The middle shaft of an actuator's gearbox takes the drive from a keyed wheel and passes it to the output gear.

It runs in two flanged bronze bushes, 6 mm in bore, chamfered 0.5 mm at the flange, and 6 mm long, whose flanges face each other 32 mm apart. In mm from the front flange:
- Wheel: from 0.2 to 7.2, bore 10, with a 3 x 3 x 6 parallel key; it must sit tight against a stop behind it
- Output gear: from 14.7 to 21.7, 65 teeth, module 0.8, 20°, hardened, axis 32.8 away; it shifts 0.8 rearward when the overload clutch slips
- Clutch plate: 38 across, on the output gear's axis, from 8.5 to 14

The shaft turns at 960 rpm. The clutch passes an estimated 3.8 Nm at most, which is 3.8 x 17 / 65 = 1.0 Nm on this shaft. Greased for life, -20 to +55 °C. Make 4,000 a year.

The output gear's centre distance asks for 2 x 32.8 / 0.8 - 65 = 17 teeth, with a root circle of 11.6 mm. A separate pinion on a 10 mm shaft would keep a wall of only 0.8 mm, so the teeth are hobbed into the shaft.

At 1.0 Nm they carry 147 N. The contact pressure is 0.418 x √(156 x 206,000 / (7 x 1.84)) = 660 MPa, which asks for case-hardened 16MnCr5.

The teeth start at the wheel, so their ends are its stop, and run 17.5 mm, past the output gear even when it shifts. On both sides the shaft is 10 mm, below the root circle, so the hob runs out freely.

The wheel's seat is ground to 10.02 mm for a press fit. Its keyway is open at the front, and its floor lies just above the journal, which the cutter therefore misses. The journals are 5.95 mm, and 31.6 mm between shoulders leaves 0.4 mm of end play.

If the wheel's seat met the tooth ends in a sharp corner, grinding would leave a radius there, and one of 0.3 mm would hold the wheel 0.3 mm off its stop. So the seat has a relief at its rear end, 1 mm wide and 0.2 mm deep, which leaves 6 mm of its length for the press fit.

CAD program (build123d, mm):

```python
"""Lay shaft. Z runs rearward from its front shoulder, which lies 0.2 mm behind the front bush's flange."""

from math import acos, cos, pi, radians, sin, tan
from build123d import *

PLAY, EDGE = 0.05, 0.5  # running fits, on the diameter; broken edges
MODULE, PRESSURE_ANGLE, BACKLASH = 0.8, 20, 0.05
PINION_TEETH = 17
WHEEL_W, LAY_TEETH_W = 7, 17.5
GEAR_BORE, TIGHT = 10, 0.02
RELIEF_W, RELIEF_DEPTH = 1, 0.2  # grinding of the seat runs out here, so that the wheel sits tight on the tooth ends
KEY_W = 3
KEY_L = 6
KEY_FLOOR = 3.2
HOUSING_L = 35
BOSS_X, COVER_BOSS_Z = 10, 9
LAY_JOURNAL_D = 6
BUSH_WALL = 1
BUSH_L = 6
LAY_PLAY = 0.2
LAY_X = BOSS_X + BUSH_WALL + LAY_PLAY
LAY_L = HOUSING_L + COVER_BOSS_Z - BUSH_WALL - LAY_PLAY - LAY_X


def rod(d, z0, z1, mode=Mode.ADD):
    """A round step between two heights."""
    with Locations((0, 0, (z0 + z1) / 2)):
        Cylinder(d / 2, abs(z1 - z0), mode=mode)


def rim(part, d, *heights):
    """The circular edges of one diameter at the given heights."""
    circles = part.edges().filter_by(GeomType.CIRCLE)
    return [e for e in circles for z in heights if abs(2 * e.radius - d) + abs(e.arc_center.Z - z) < 1e-4]


def tip_diameter(teeth):
    return MODULE * (teeth + 2)


def gear_outline(teeth):
    """Involute teeth, the first on +X."""
    pitch, angle = MODULE * teeth / 2, radians(PRESSURE_ANGLE)
    base, root, tip = pitch * cos(angle), pitch - 1.25 * MODULE, tip_diameter(teeth) / 2
    start, flank = max(base, root - 0.1), []
    for step in range(6):
        r = start + (tip - start) * (step / 5) ** 1.5
        roll = acos(base / r)
        half = (pi * MODULE / 2 - BACKLASH) / (2 * pitch) + tan(angle) - angle - tan(roll) + roll
        flank.append((r * cos(half), r * sin(half)))
    with BuildSketch() as tooth:
        with BuildLine():
            Line((0, 0), flank[0])
            Spline(*flank)
            mirror(about=Plane.XZ)
            ThreePointArc(flank[-1], (tip, 0), (flank[-1][0], -flank[-1][1]))
        make_face()
    with BuildSketch() as gear:
        Circle(root)
        with PolarLocations(0, teeth):
            add(tooth.sketch)
    return gear.sketch


def make_key(length):
    with BuildPart() as key:
        with BuildSketch(Plane.YZ.offset(KEY_FLOOR)):
            SlotOverall(length, KEY_W, rotation=90)
        extrude(amount=KEY_W)
    return key.part


with BuildPart() as shaft:
    extrude(Plane.XY.offset(WHEEL_W) * gear_outline(PINION_TEETH), LAY_TEETH_W)
    rod(GEAR_BORE + TIGHT - 2 * RELIEF_DEPTH, WHEEL_W - RELIEF_W, WHEEL_W)
    rod(GEAR_BORE + TIGHT, 0, WHEEL_W - RELIEF_W)
    rod(GEAR_BORE, WHEEL_W, LAY_L)
    rod(LAY_JOURNAL_D - PLAY, -BUSH_L, LAY_L + BUSH_L)
    chamfer(rim(shaft, LAY_JOURNAL_D - PLAY, -BUSH_L, LAY_L + BUSH_L), EDGE)
    fillet(rim(shaft, LAY_JOURNAL_D - PLAY, 0, LAY_L) + rim(shaft, GEAR_BORE, WHEEL_W + LAY_TEETH_W), EDGE)
    with Locations((0, 0, 1), (0, 0, WHEEL_W / 2)):
        add(make_key(KEY_L), mode=Mode.SUBTRACT)

result = shaft.part
```
